A turning platform sits on a slewing bearing, and a part between them has to centre it and carry its load.

Heights are from the bearing's top face:
- Inner ring: bore 80 mm, outside 123.5 mm, ten M5 threads on a 97 mm circle. The fixed outer ring is level with it.
- Platform: 12 mm aluminium plate with a round recess in its underside, 116 mm across and 4 mm deep, and ten 5.5 mm holes on the same circle. Long screws come down from above.
- The platform's underside must run at least 0.8 mm above the outer ring.
- Loads: 4 kN down, 250 N m of tilting, and 1.2 kN sideways when the platform is locked.

24 a year, indoors.

One flanged ring does both centring jobs. Its spigot is 79.96 mm across and 8 mm long, and drops into the bearing's 80 mm bore; its flange, 115.88 mm across, fits the platform's recess. Turning both in one chucking keeps them concentric.

The flange is 5 mm thick. The recess swallows 4 mm, so the platform runs 1 mm above the outer ring. Ten 5.5 mm holes let the platform's screws pass straight into the inner ring and clamp all three together. Tilting loads the worst screw with 4 x 250 / (10 x 0.097) = 1.0 kN, easy for M5.

The sideways 1.2 kN presses the spigot with about 1,200 / (80 x 7.5) = 2 MPa, so aluminium is enough. A 60 mm bore leaves the middle open. The screw holes follow on the mill.

The model, in CadQuery:

```python
"""Hub."""

import cadquery as cq

CLEAR = {3: 3.4, 4: 4.5, 5: 5.5, 6: 6.6, 8: 9, 10: 10.5}
SLEW_ID = 80
SLEW_INNER = 97
SLEW_SCREWS = 10
HUB_D, HUB_T, HUB_SPIGOT = 116, 5, 8

# (radius, z) corners
HUB_OUTLINE = [(30, -HUB_SPIGOT), (SLEW_ID / 2 - 0.52, -HUB_SPIGOT), (SLEW_ID / 2 - 0.02, 0.5 - HUB_SPIGOT), (SLEW_ID / 2 - 0.02, 0), (HUB_D / 2 - 0.06, 0),
               (HUB_D / 2 - 0.06, HUB_T - 0.5), (HUB_D / 2 - 0.56, HUB_T), (30, HUB_T)]

hub = (
    cq.Workplane("XZ")
    .polyline(HUB_OUTLINE)
    .close()
    .revolve(360, (0, 0), (0, 1))
    .faces(">Z")
    .workplane(origin=(0, 0, HUB_T))
    .polarArray(SLEW_INNER / 2, 0, 360, SLEW_SCREWS)
    .hole(CLEAR[5], HUB_T)
)

result = hub
```
